We want a cover for a roller pump that is also the track its tube is squeezed against. Staff should see the tube at work, and snap the cover on and off by hand. Datum: rotor axis, z from the mounting face, y up, mm.

- Rollers: three, 9 mm, on radius 13.9. Tube: 9.6 outside, wall 2.4, at z 25, round the top, both ends leaving downward at x ±17. At work the gap must be 80 to 90% of two walls; the tube's push (about 120 N) springs the parts 0.7 apart.
- Base: 67 x 86, R20, centred on (0, -8.5), top at z 3, with a lip 2.4 inside its edge. Two side guides end at y -32.3.
- Latch arm at x 0, 8.3 wide, upper face y -27; its barb reaches 1.8 upward at z 41.6.
- Fork: lower face y -24.4, top z 38.9.
- Fittings: 10 mm round; 12 mm square flanges at y -40.

Kitchen splashes; 4,000 a year.

Seeing the tube and carrying 120 N points to clear polycarbonate, moulded in a polished tool.

The track's radius is 13.9 + 4.5 + 3.4 = 21.8 mm. The gap of 3.4 mm opens by 0.7 under load to 4.1, which is 85% of the tube's 4.8 mm. Fourteen radial ribs, 1.9 mm thick, carry the push to the outer wall. Below the axis the track runs straight to y -7 and ends in a 1.5 mm radius, so that no edge cuts into the tube.

The cover goes on over a round tube that the rollers hold out of place. The ribs therefore begin as a funnel, 28.4 mm in radius at z 6.2, that gathers the tube into the track.

A cross rib on each side bears on the base's guides and takes the upward push. The window's edge lies 0.3 mm from the latch arm, under the barb. A collar round the window backs the fork with 0.1 mm of play.

The part in CadQuery (millimetres):

```python
"""Pump cover."""

from math import radians, tan
import cadquery as cq

WALL, DRAFT, RIB_DRAFT = 2.5, 1, 0.6
PUMP_W, PUMP_L, PUMP_R, PUMP_Y, PUMP_BASE_T, PUMP_TOP, PUMP_WALL = 67, 86, 20, -8.5, 3, 41.5, 2.2
TUBE_OD = 9.6
TUBE_R = 17
TUBE_Z = 25
TRACK_R, TRACK_END, TRACK_NOSE, RIBS = TUBE_R + TUBE_OD / 2, -7, 1.5, 14
CROSS_Y, CROSS_T = -33.5, 2.4  # the cover's cross ribs
DISC_T = 3
ROTOR_Z = 14
MOUTH_R, MOUTH_Z = 28.4, 6.2  # the cover's ribs end in ramps that gather the round tube, 28 from the axis on a roller, into the track
FORK_Y = -24.4
LATCH_Y = -27
LATCH_T = 3.5
LATCH_HOLE = (12, 7.7)
LATCH_STOP = 2
FLANGE_Y = -40
FLANGE_W = 12
FITTING_D = 10
NUT_Y = -55
PUMP_ROOF = PUMP_TOP - WALL


def lean(height, angle=DRAFT):
    return abs(height) * tan(radians(angle))


def toward(z0, z1, at=(0, 0)):
    """A workplane at z0 that faces z1."""
    return cq.Workplane(cq.Plane((*at, z0), (1, 0, 0), (0, 0, 1 if z1 > z0 else -1)))


def block(w, h, r, z0, z1, at=(0, 0), draft=DRAFT):
    """A rectangle with corners r, w x h at z0, that narrows toward z1."""
    outline = cq.Sketch().rect(w, h)
    if r:
        outline = outline.vertices().fillet(r).reset()
    return toward(z0, z1, at).placeSketch(outline).extrude(abs(z1 - z0), taper=draft)


def blade(points, width):
    """A fin that stands on z = 0, from (y, z) corners, with drafted sides."""
    fin = cq.Workplane("YZ").polyline(points).close().extrude(width, both=True)
    return fin.intersect(block(width, 20, 0, 0, max(z for _, z in points), draft=RIB_DRAFT))


PORTS = (-TUBE_R, TUBE_R)
LATCH_PLAY, LEDGE_Z = 0.3, PUMP_ROOF - WALL
LATCH_HOLE_AT = (0, LATCH_Y + LATCH_PLAY - LATCH_HOLE[1] / 2)


def pump_block(inset, z0, z1):
    return block(PUMP_W - 2 * inset, PUMP_L - 2 * inset, PUMP_R - inset, z0, z1, (0, PUMP_Y))


def fitting_notch(x, width, y0, y1):
    """A round-ended slot on a tube's axis, open toward -z."""
    return (
        cq.Workplane("XZ", origin=(x, y1, 0))
        .moveTo(-width / 2, TUBE_Z)
        .threePointArc((0, TUBE_Z + width / 2), (width / 2, TUBE_Z))
        .lineTo(width / 2 + 0.5, 0)
        .lineTo(-width / 2 - 0.5, 0)
        .close()
        .extrude(y1 - y0)
    )


def latch_passage(z0):
    length = LATCH_PLAY + LATCH_T + LATCH_STOP
    return block(LATCH_HOLE[0] - 1, length, 0.8, z0, LEDGE_Z, (0, LATCH_Y + LATCH_PLAY - 0.1 - length / 2), 0)


foot, roof = PUMP_BASE_T, PUMP_ROOF
window = LATCH_HOLE_AT
pinch = ROTOR_Z + DISC_T
root, tip = TRACK_R - lean(roof - TUBE_Z, RIB_DRAFT), TRACK_R + lean(TUBE_Z - pinch, RIB_DRAFT)

track = toward(roof, ROTOR_Z).circle(root + WALL).extrude(roof - ROTOR_Z, taper=RIB_DRAFT)
track = track.intersect(block(80, 80, 0, roof, foot, (0, TRACK_END + 40), RIB_DRAFT))
rib = block(24, 1.9, 0, roof, MOUTH_Z, (TRACK_R + 10, 0), RIB_DRAFT)
for k in range(RIBS):
    track = track.union(rib.rotate((0, 0, 0), (0, 0, 1), k * 180 / (RIBS - 1)))
for side in (-1, 1):
    track = (
        track.union(block(2, 30, 0, roof, MOUTH_Z, (side * 26, -20.5), RIB_DRAFT))
        .union(block(12, CROSS_T, 0, roof, MOUTH_Z, (side * (TRACK_R + 5), TRACK_END + CROSS_T / 2), RIB_DRAFT))
        .union(block(8, CROSS_T, 0, roof, MOUTH_Z, (side * 29.6, CROSS_Y), RIB_DRAFT))
    )
# The funnel: 35 degrees while the tube folds, 18 where it is squeezed shut
funnel = [(0, MOUTH_Z), (MOUTH_R, MOUTH_Z), (tip + 1, ROTOR_Z), (tip, pinch), (root, roof), (0, roof)]
track = track.cut(cq.Workplane("XZ").polyline(funnel).close().revolve(360, (0, 0, 0), (0, 1, 0)))
# Below the axis the track runs out straight and ends round, so that the rollers take the tube and let it go gradually
flank = funnel[1:-1]
runout = flank + [(-x, z) for x, z in reversed(flank)]
track = track.cut(cq.Workplane("XZ").polyline(runout).close().extrude(-TRACK_END))
track = (
    track.edges()
    .filter(
        lambda e: abs(e.Center().x) < tip + 1
        and e.Center().y < TRACK_END + 0.5
        and ROTOR_Z < e.Center().z < roof - 1
    )
    .fillet(TRACK_NOSE)
)
track = track.intersect(pump_block(1, foot, roof))

cover = pump_block(0, foot, PUMP_TOP).faces(">Z").edges().fillet(3)
cover = cover.cut(pump_block(PUMP_WALL, foot, roof)).union(track)
for x in PORTS:
    cover = cover.cut(fitting_notch(x, FITTING_D + 0.6, NUT_Y, FLANGE_Y - 3))
cover = cover.union(block(2 * TUBE_R + FLANGE_W, 1.4, 0, roof, roof - 3, (0, FLANGE_Y)))
for x in PORTS:
    cover = cover.union(block(2, 7, 0.9, roof, TUBE_Z + FLANGE_W / 2 + 0.1, (x, FLANGE_Y)))
# Two ramps run down behind the fork and draw the track onto the tube
ramp = blade([(0, 0), (-lean(9, RIB_DRAFT), 9), (-3.2, 17), (-5, 17), (-5.3, 0)], 2.2)
ramp = ramp.rotate((0, 0, 0), (0, 1, 0), 180)
for x in (-6.8, 6.8):
    cover = cover.union(ramp.translate((x, FORK_Y - 0.1, roof)))
# The latch's window: a frame outside, and a collar inside that backs the fork and, with a ledge, stops the latch
cover = (
    cover.union(block(17.5, 16, 3, PUMP_TOP, PUMP_TOP + 1.2, (0, window[1] + 1.5), 10))
    .cut(block(13.5, 12, 1.2, PUMP_TOP + 1.2, PUMP_TOP, (0, window[1] + 1.5), 10))
    .union(block(16, 2 * (FORK_Y - 0.1 - window[1]), 2, roof, roof - 5, window, RIB_DRAFT))
    .cut(block(*LATCH_HOLE, 1, PUMP_TOP, LEDGE_Z, window, RIB_DRAFT))
    .cut(latch_passage(roof - 5))
)

result = cover
```
